- Crossbar that passes a cylinder's pull to two gate rods and works two limit switches.
- Datum: the centre line and the front face, which meets the rods.
- Rods: 60 mm either side of centre, each with an M6 screw from behind.
- Cylinder lug: on centre, 16 mm wide and 12 mm thick, with a 1.6 mm washer above and below; an 8 mm bolt through it lies 10 mm behind the datum.
- Force 1,300 N either way, stroke 42 mm.
- Switches: cases 69.5 mm from centre on one side; 4 mm rollers, crowns at 67 mm when free. They trip at 0.6 mm of 2 mm travel.
- At the shut end one roller stands 2 mm behind the datum; at the open end the other stands 8 mm behind it. "Shut" may come only in the last 0.5 mm.

Loaded in the middle and held 60 mm out, the bar bends at its bolt hole. There it has two 5 mm arms, 20 mm deep, pierced by the 8 mm hole: 39,000 N·mm over about 620 mm³ is 63 MPa, comfortable for 6061.

It is 26 mm thick, with a 26 × 16 mm slot for lug and washers. The slot is wider than the lug, so the lug can swing on its bolt. The 6.6 mm rod holes let the bar settle before the screws are tightened.

Each end carries a 6 mm flat between two ramps, 1.5 mm high over 3 mm. The flat stands 68 mm from centre: it presses the open roller 1 mm and passes the cases by 1.5 mm. The shut roller ends on the ramp, pressed 0.74 mm, so it trips about 0.3 mm before the end. The outline is milled in one setting, then anodised.

The part in CadQuery (millimetres):

```python
"""Yoke. The origin is on the bolt's axis at mid-thickness, 10 mm behind the front face; +X points to the rear."""

import cadquery as cq

CLEAR = {2: 2.4, 3: 3.4, 5: 5.5, 6: 6.6}
ROD_Y = 60
YOKE_L = 20
YOKE_W = 136
YOKE_T = 26
LOBE_L = 12
RAMP_L = 3
RAMP_H = 1.5
RAMP_R = 8.5
SLOT_W = 26
SLOT_H = 16
SLOT_R = 4.5
BOLT_D = 8
SIDES = (-1, 1)
RODS = [(s * ROD_Y, 0) for s in SIDES]
YOKE_HALF = [(x - YOKE_L / 2, drop - YOKE_W / 2) for x, drop in (
    (0, RAMP_H), (RAMP_L, 0), (LOBE_L - RAMP_L, 0), (LOBE_L, RAMP_H), (YOKE_L, RAMP_H))]


def both_halves(half):
    return half + [(x, -y) for x, y in reversed(half)]


slot = cq.Workplane("XY").box(2 * YOKE_L, SLOT_W, SLOT_H).edges("|X").fillet(SLOT_R)

yoke = (
    cq.Workplane("XY", origin=(0, 0, -YOKE_T / 2))
    .polyline(both_halves(YOKE_HALF)).close()
    .extrude(YOKE_T)
    .edges("|Z")
    .filter(lambda e: abs(e.Center().x - (LOBE_L - YOKE_L / 2)) < 0.01)
    .fillet(RAMP_R)
    .cut(slot)
    .faces(">Z").workplane(origin=(0, 0, 0)).hole(BOLT_D)
    .faces(">X").workplane(origin=(0, 0, 0)).pushPoints(RODS).hole(CLEAR[6])
)

result = yoke
```
